The screw cap of a kerosene lantern's tank needs an outer part that wet fingers can grip and that turns the threaded plug inside it with up to 1 N·m. Measured from the underside of the plug's flange, the plug is a cup of 0.4 mm sheet with an outside radius of 12.9 mm, whose wall ends 3.55 mm up; a rubber ring of 11.7 mm radius lies under the flange and must stay free to bear on the tank neck's rim, which has the same radius and comes to 1.25 mm below the datum. The cap lives outdoors in rain and spilt fuel, and 100,000 are needed a year.

The shell has to hold the plug, drive it and leave the rubber free. I draw a shallow cup from 0.4 mm DC01 steel, with an outside radius of 13.3 mm, so its side fits the plug's 12.9 mm wall. The top lies 4.95 mm above the flange's underside, to make room for the plug's wall, which runs up to 3.55 mm. With the top at 4.15 mm, the 0.8 mm rounding inside the upper corner would start at 2.95 mm, and the wall's edge would cut 0.2 mm into the sheet. Now the rounding starts at 3.75 mm, 0.2 mm above the wall.

Its rim is rolled 1.6 mm inward under the plug's flange. It ends at the rubber's edge, and its underside stays 0.85 mm above the neck's rim.

A smooth crimp could slip, so 36 flutes, 0.35 mm deep, are rolled through the shell into the plug. A torque of 1 N·m at 13 mm is 77 N, or about 2 N on each flute. They also give the fingers their grip. They run up from the rim and stop below the top, which keeps the upper corner round.

The middle of the top is sunk by 0.4 mm, which stiffens the flat disc. For the weather, 12 µm of zinc lies under 30 µm of paint.

The part in CadQuery (millimetres):

```python
"""Cap shell. The underside of the plug's flange lies at z = 10.25 (plug_flange), not at 0."""

from itertools import pairwise
from math import copysign, tan
import cadquery as cq

sheet = 0.4
neck_top = 9
gasket_r = 11.7
gasket_t = 1.5
gasket_squeeze = 0.25
# The top's inner rounding starts at z = 14, clear of the plug's wall, which ends at 13.8
cap_r, cap_top, flutes, flute_r, flute_depth, flute_h = 13.3, 15.2, 36, 0.6, 0.35, 2.5
plug_flange = neck_top + gasket_t - gasket_squeeze
cap_crown = [(0, cap_top - 0.4), (10, cap_top - 0.4, 0.8), (11, cap_top, 1.2), (cap_r, cap_top, 1.2)]
cap = [*cap_crown, (cap_r, plug_flange - sheet, 0.8), (gasket_r, plug_flange - sheet)]


def corners(profile, depth):
    """The profile that runs at a depth to the right of this one."""
    ways = [(cq.Vector(b[:2]) - cq.Vector(a[:2])).normalized() for a, b in pairwise(profile)]
    moved = []
    for corner, (a, b) in zip(profile, pairwise([ways[0], *ways, ways[-1]])):
        point = cq.Vector(corner[:2]) + (a + b).cross(cq.Vector(0, 0, 1)) * (depth / (1 + a.dot(b)))
        moved.append((point.x, point.y, 0 if a is b else corner[2] + depth * copysign(1, a.cross(b).z)))
    return moved


def wall(profile, t):
    """The section of a wall along a profile."""
    outline = corners(profile, 0) + corners(profile, t)[::-1]
    section = cq.Workplane("XZ").moveTo(*outline[0][:2])
    for before, corner, after in zip(outline, outline[1:], outline[2:] + outline[:1]):
        point, radius = cq.Vector(corner[:2]), corner[2]
        if radius:
            a = (point - cq.Vector(before[:2])).normalized()
            b = (cq.Vector(after[:2]) - point).normalized()
            reach = radius * tan(a.getAngle(b) / 2)
            start, end = point - a * reach, point + b * reach
            section = section.lineTo(start.x, start.y).tangentArcPoint((end.x, end.y), relative=False)
        else:
            section = section.lineTo(point.x, point.y)
    return section.close()


def shell(profile, t=sheet):
    """A round pressing."""
    return wall(profile, t).revolve(360, (0, 0, 0), (0, 1, 0))


around = cap_r + flute_r - flute_depth
backing = (
    cq.Workplane("XY", origin=(0, 0, plug_flange))
    .polarArray(around, 0, 360, flutes)
    .circle(flute_r + sheet)
    .extrude(flute_h + sheet)
    .intersect(
        cq.Workplane("XY", origin=(0, 0, plug_flange))
        .circle(cap_r - sheet / 2)
        .extrude(flute_h + sheet)
    )
)
grooves = (
    cq.Workplane("XY", origin=(0, 0, plug_flange + flute_h))
    .polarArray(around, 0, 360, flutes)
    .circle(flute_r)
    .extrude(-2 * flute_h)
)

result = shell(cap).union(backing).cut(grooves)
```
